Needed: the fixed pin about which a rover's axle steers, six a year. Heights are measured up from the frame's deck.

- Deck: 16 mm pilot hole, 3.5 deep; four M4 threads on a 26 mm square for countersunk screws. Two stop pins leave a radius of 25.4 free.
- The turning block starts at 9.
- Bearings with 20 mm bore at 12 to 19 and 42 to 49, a loose spacer between them. Inner rings are 23.8 across; a circlip below the lower bearing leaves 27 free.
- A loose collar, 12.2 bore and 5 high, and an M12x1 nut 6 high clamp the upper ring.
- A round magnet, 6 x 3, must end flush with the tip at 79.5, under an angle sensor.
- Load: 300 N along the frame, acting at the ground, 121 below the deck.
- Outdoors, -30 °C, ±30 degrees of slow motion.

Everything here is round about one axis, so I turn the pin from bar and drill only the flange in a jig. Stainless 303 stands the weather and is nearly non-magnetic, so it hardly disturbs the magnet's field at the sensor.

The flange is 50 mm across and 7 thick, which clears the stop pins and the block above. A 23.5 mm shoulder carries the lower inner ring and stays inside the circlip. The journal is 19.99 mm, so the rings slide on. It stops 0.5 mm short of the upper ring's face, so the collar presses on the ring and not on the pin.

Above come the M12x1 thread, with a relief 10.4 mm across at its root, and a 9 mm stem that the nut passes over.

A 12 mm bore from below saves about 38 g. At the shoulder the bending is 300 x 133 mm = 39.9 N m; the 20/12 mm section has 684 mm³, so it sees 58 MPa.

The part in CadQuery (millimetres):

```python
"""Kingpin. z points up, and z = 0 lies 69 above the frame's deck."""

import cadquery as cq

CLEAR = {2.5: 2.7, 3: 3.4, 4: 4.5, 5: 5.5, 6: 6.6}
LEAD = 0.5  # lead-in chamfer of seats and shaft ends
SLIP = 0.02
YAW_BEARING, YAW_BEARINGS_AT = (20, 32, 7), (-57, -27)  # 6804
YAW_SEAT = YAW_BEARINGS_AT[1] + YAW_BEARING[2]
KING_FOOT, KING_FLANGE_D, KING_FLANGE_T = -69, 50, 7
KING_PILOT, KING_SCREWS, KING_SHOULDER, KING_THREAD_END, KING_STEM, KING_TOP, KING_HOLLOW = 16, 26, 23.5, -7.5, 9, 10.5, 42


def shaft(*steps):
    """The outer profile of a stepped shaft from (diameter, from, to), with a lead-in on each free edge."""
    profile = []
    for k, (d, z0, z1) in enumerate(steps):
        before, after = steps[k - 1][0] if k else 0, steps[k + 1][0] if k + 1 < len(steps) else 0
        profile += [(d / 2 - LEAD, z0), (d / 2, z0 + LEAD)] if d > before + 2 * LEAD else [(d / 2, z0)]
        profile += [(d / 2, z1 - LEAD), (d / 2 - LEAD, z1)] if d > after + 2 * LEAD else [(d / 2, z1)]
    return profile


KINGPIN = shaft((KING_PILOT - 0.04, KING_FOOT - 3, KING_FOOT), (KING_FLANGE_D, KING_FOOT, KING_FOOT + KING_FLANGE_T), (KING_SHOULDER, KING_FOOT + KING_FLANGE_T, YAW_BEARINGS_AT[0]),
                (YAW_BEARING[0] - SLIP / 2, YAW_BEARINGS_AT[0], YAW_SEAT - 0.5), (12, YAW_SEAT - 0.5, KING_THREAD_END), (KING_STEM, KING_THREAD_END, KING_TOP))
KING_RELIEF = (10.4, YAW_SEAT - 0.5, 2)  # diameter, from, width

relief = (
    cq.Workplane("XY", origin=(0, 0, KING_RELIEF[1]))
    .circle(7)
    .circle(KING_RELIEF[0] / 2)
    .extrude(KING_RELIEF[2])
)

pin = (
    cq.Workplane("XZ")
    .polyline([(0, KINGPIN[0][1]), *KINGPIN, (0, KINGPIN[-1][1])])
    .close()
    .revolve(360, (0, 0, 0), (0, 1, 0))
    .cut(relief)
)
pin = pin.faces("<Z").workplane().hole(12, KING_HOLLOW)
pin = pin.faces(">Z").workplane().hole(6.1, 3)
pin = (
    pin.copyWorkplane(cq.Workplane("XY", origin=(0, 0, KING_FOOT + KING_FLANGE_T)))
    .rarray(KING_SCREWS, KING_SCREWS, 2, 2)
    .cskHole(CLEAR[4], CLEAR[4] + 2 * 2.25, 90, KING_FLANGE_T)
)

result = pin
```
